The connector box behind the robot's base already has its back and sides: one bent steel wall, 240 mm wide, 207 mm high and 105 mm deep. Its back is screwed flat against the base, and its four front corners are rounded by 3 mm. Your part closes the top, front and bottom.

Two aluminium plates with sockets go on the front, each 116 × 198 mm. Their centres lie 59 mm either side of the box's middle, at half height. Each seals on a 1 mm gasket, and its M5 screws sit at 50 mm to either side, in rows at −88, 0 and 88 mm. Behind each plate the sockets need a free opening of at least 75 × 155 mm.

The top also takes an M5 stud for the hall's earth lead, 45 mm from the back and, seen from the front, 95 mm right of the middle. Two M5 screws go in left of the middle: one 13 mm from the back and 81 mm out, the other 50 mm from the back and 58 mm out. The box lives in chipboard dust, gets knocked by plugs and feet, and comes off only for repair. 800 a year.

One strip of 3 mm DC01, bent twice into a U, gives all three sides without a seam at the front. It is 213 mm high and 108 mm deep outside, so the wall fits inside it exactly. I make it 246 mm wide. The 3 mm that stands over on each side forms a corner for the weld, which runs all round and keeps dust out. Along the back the strip ends flush with the wall and leaves no such corner; there the weld is ground flat, so that the box still seats on the base.

Two windows, 84 × 166 mm, give the sockets their room. They leave a 16 mm rim under each plate for gasket and screws, and 34 mm of steel between them.

Sheet of 3 mm is too thin for lasting M5 threads, so 6.4 mm holes take pressed-in nuts: twelve round the windows and three in the top, one of them for the earth stud.

Laser and press brake need no tool of their own at this volume. The windows are cut in the flat blank, and both bends have a 3 mm inner radius.

The model, in OpenSCAD:

```openscad
// Box cover.

$fn = 96;

SHEET = 3;
BEND_R = 3;
CLINCH_D = 6.4;
BOX_DEEP = 108;
BOX_WIDE = 240;
BOX_LOW = 34;
BOX_TOP = 247;
HALF = SHEET / 2;
BOX_HIGH = BOX_TOP - BOX_LOW - SHEET;
PANEL = [116, 198];
PANEL_RIM = 16;
PANEL_Y = [-59, 59];  // connector plate, tool line plate
PANEL_WINDOW = [for (size = PANEL) size - 2 * PANEL_RIM];
PANEL_SCREWS = [for (side = [-1, 1], row = [-1, 0, 1])
    [side * (PANEL[0] - PANEL_RIM) / 2, row * (PANEL[1] / 2 - 11)]];
ROOF_SCREWS = [[13, -81], [50, -58]];
ROOF_STUD = [45, 95];
WINDOW_R = 5;

// The space within the bends, grown by r; it runs on past the open side.
module bend_outline(r) {
    inset = BEND_R + SHEET;
    high = BOX_HIGH + SHEET - 2 * inset;
    offset(r = r)
        translate([-BOX_DEEP, -high / 2])
            square([2 * BOX_DEEP - inset, high]);
}

// The bent sheet, seen along y.
module profile() {
    intersection() {
        difference() {
            bend_outline(BEND_R + SHEET);
            bend_outline(BEND_R);
        }
        translate([0, -BOX_HIGH])
            square([2 * BOX_DEEP, 2 * BOX_HIGH]);
    }
}

// The window and screw holes of one panel.
module panel_openings() {
    offset(r = WINDOW_R)
        offset(delta = -WINDOW_R)
            square(PANEL_WINDOW, center = true);
    for (p = PANEL_SCREWS)
        translate(p)
            circle(d = CLINCH_D);
}

difference() {
    rotate([90, 0, 0])
        linear_extrude(height = BOX_WIDE + 6, center = true)
            profile();

    for (y = PANEL_Y)
        translate([BOX_DEEP - HALF, y, 0])
            rotate([90, 0, 90])
                linear_extrude(height = 2 * SHEET, center = true)
                    panel_openings();

    for (p = concat(ROOF_SCREWS, [ROOF_STUD]))
        translate([p[0], p[1], BOX_HIGH / 2])
            cylinder(d = CLINCH_D, h = 2 * SHEET, center = true);
}
```
